Installers need to see which wire colour goes into which slot of a network jack, for both wirings, T568A and T568B. One marking goes on each side wall, 4,000,000 a year in all.

Taking x back from the jack's face and z up from the lowest edge of its side walls, the wall is flat from x 12 to 28.15 and from z 2.25 to 9.25. The four wire slots above it are at x 15.5, 18.3, 23.3 and 26.1. The wall also has an open window, x 19.7 to 22.1 and z 5.7 to 8.5, which should be covered. The next jack's side is about 2.5 mm away, and jacks slide past each other when they are swapped. Rooms are dry, up to 60 °C.

A printed adhesive film does both jobs: it carries the colours and closes the window. PET keeps its size at 60 °C, and it is die-cut from the roll.

The label is 15.2 x 6.4. Centred at x 20.1 and z 5.75, it reaches from x 12.5 to 27.7, so each colour can stand under its own slot. It ends at z 8.95, 0.45 above the window, and has at least 0.3 of flat wall all round. Labels land up to about 0.3 off, which still leaves 0.15 above the window and keeps the edges off the wall's rounding. Centred at x 20.4 and z 5.5, the label would have only 0.2 above the window and 0.05 of flat wall at the bottom and 0.15 at the rear, so the same error would open a slit at the window or put an edge over the rounding. The model below draws only the label, not its place on the wall.

At 0.1 thick it takes almost nothing from the gap to the next jack. The corners have a 0.8 radius, because a square corner would lift first when jacks slide past each other.

CAD program (FreeCAD, mm):

```python
"""Label, lying flat: x runs along the wall and z out from it, from the middle of the adhesive side.

That middle is stuck on the jack's side wall, 20.1 back from the jack's face and 5.75 up from the wall's lowest edge.
"""

import FreeCAD as App
import Part
from FreeCAD import Vector

LABEL_L = 15.2
LABEL_H = 6.4
LABEL_T = 0.1
LABEL_R = 0.8

label = Part.makeBox(LABEL_L, LABEL_H, LABEL_T, Vector(-LABEL_L / 2, -LABEL_H / 2, 0))
upright = [e for e in label.Edges if abs(e.tangentAt(e.FirstParameter).z) > 0.99]
result = label.makeFillet(LABEL_R, upright)

Part.show(result)
```
